Twelve separate teeth form the stator core of a servo motor, and 89 of this sheet are stacked with one end sheet, 45 mm high in all, to make one of them; the end sheet has holes right through in place of pits and pegs, and takes the last pegs. Measured from the motor's axis, with the tooth along x, the closed ring is shrunk into a 55 mm bore, meets its neighbours at 15 degrees either side, and surrounds a 29.3 mm rotor that needs at least 0.3 mm of air; end insulators enter it with 0.9 mm pegs at x = 16.3 and 24.6. Each tooth is wound alone on a plain spindle with 60 turns of 0.61 mm wire over 0.25 mm film, works in a field of 200 Hz (333 at top speed), and shares a peak of 3.8 N m; about 107 million sheets are needed a year.

At 200 Hz, 0.5 mm M400-50A keeps iron loss modest and halves the press strokes that 0.25 mm sheet would need. A high-speed progressive die blanks the sheets and stacks them under its own punch.

The tooth is 4.2 mm wide. Its flux splits in two at the yoke, so each joint face needs about half that width and has 2.1 mm. The tip flares by 0.5 mm a side, which leaves slot openings of 2.6 mm in a 30 mm bore.

A 0.5 mm radius rib on one joint face enters a groove with 0.02 mm of play on the next tooth, so the ring finds its own shape when it closes. Small cut corners outside form a notch for the weld.

Two half-sheared pegs, 1 mm across and 0.25 high, press into the pits of the next sheet. The outside is 55.08 mm, for the shrink fit, and two 1 mm holes take the insulators' pegs.

CAD program (FreeCAD, mm):

```python
"""Stator lamination."""

import math
import FreeCAD as App
import Part
from FreeCAD import Vector

TEETH = 12
SHEET = 0.5
STATOR_D, STATOR_BORE, SHRINK_FIT = 55, 30, 0.08  # the core is 0.08 larger than the frame's bore; heat takes 0.04 of that, so retaining compound backs the grip
TOOTH_W, YOKE_AT, FLARE_AT, FLARE, ROOT_R = 4.2, 24.3, 15.9, 0.5, 0.3  # places along the tooth, from the axis
JOINT_AT, JOINT_R, JOINT_PLAY, WELD_NOTCH = 26.1, 0.5, 0.02, 0.3  # rib and groove between segments
PEG_AT = (16.3, 24.6)
PEG_HOLE = 1
LOCK_D, LOCK_H, LOCK_GRIP, LOCK_AT = 1, 0.25, 0.02, (18.4, 26.2)  # interlocks: the die half-shears pegs, and presses them into the pits of the sheet before


def tan(degrees):
    return math.tan(math.radians(degrees))


def polar(r, degrees):
    return r * math.cos(math.radians(degrees)), r * math.sin(math.radians(degrees))


STATOR_LOCKS = [(x, 0) for x in LOCK_AT]


def tooth_segment():
    """One T-shaped segment, along x: yoke, tooth and flared tip, with a rib on one joint face and a groove in the other."""
    edge, w, outer = 180 / TEETH, TOOTH_W / 2, (STATOR_D + SHRINK_FIT) / 2
    tip = (math.sqrt((STATOR_BORE / 2) ** 2 - (w + FLARE) ** 2), w + FLARE)
    flank = [tip, (FLARE_AT - FLARE, w + FLARE), (FLARE_AT, w), (YOKE_AT, w), (YOKE_AT, YOKE_AT * tan(edge)), polar(outer - WELD_NOTCH, edge),
             polar(outer, edge - math.degrees(WELD_NOTCH / outer))]
    other = [Vector(x, -y, 0) for x, y in flank]
    flank = [Vector(x, y, 0) for x, y in flank]
    edges = Part.makePolygon(other).Edges
    edges.append(Part.Arc(other[-1], Vector(outer, 0, 0), flank[-1]).toShape())
    edges += Part.makePolygon(flank[::-1]).Edges
    edges.append(Part.Arc(flank[0], Vector(STATOR_BORE / 2, 0, 0), other[0]).toShape())
    tooth = Part.Face(Part.Wire(edges)).extrude(Vector(0, 0, SHEET))

    roots = [e for e in tooth.Edges
             if abs(abs(e.CenterOfMass.y) - w) < 0.01 and abs(e.CenterOfMass.z - SHEET / 2) < 0.01]
    tooth = tooth.makeFillet(ROOT_R, roots)

    rib = Part.makeCylinder(JOINT_R, SHEET, Vector(*polar(JOINT_AT, -edge), 0))
    groove_at = Vector(*polar(JOINT_AT, edge), 0)
    groove = Part.makeCylinder(JOINT_R + JOINT_PLAY, SHEET, groove_at)
    groove.rotate(groove_at, Vector(0, 0, 1), 180)  # keeps the seam out of the groove's wall
    return tooth.fuse(rib).cut(groove).removeSplitter()


last = False
holes = [((x, 0), PEG_HOLE) for x in PEG_AT]
locks = STATOR_LOCKS

sheet = tooth_segment()
for (x, y), d in holes:
    sheet = sheet.cut(Part.makeCylinder(d / 2, SHEET, Vector(x, y, 0)))
for x, y in locks:
    sheet = sheet.cut(Part.makeCylinder(LOCK_D / 2, SHEET if last else LOCK_H, Vector(x, y, 0)))
if not last:
    for x, y in locks:
        sheet = sheet.fuse(Part.makeCone((LOCK_D + LOCK_GRIP) / 2, LOCK_D / 2, LOCK_H, Vector(x, y, SHEET)))  # a peg enters at the pit's size and tightens toward its root

result = sheet.removeSplitter()
Part.show(result)
```
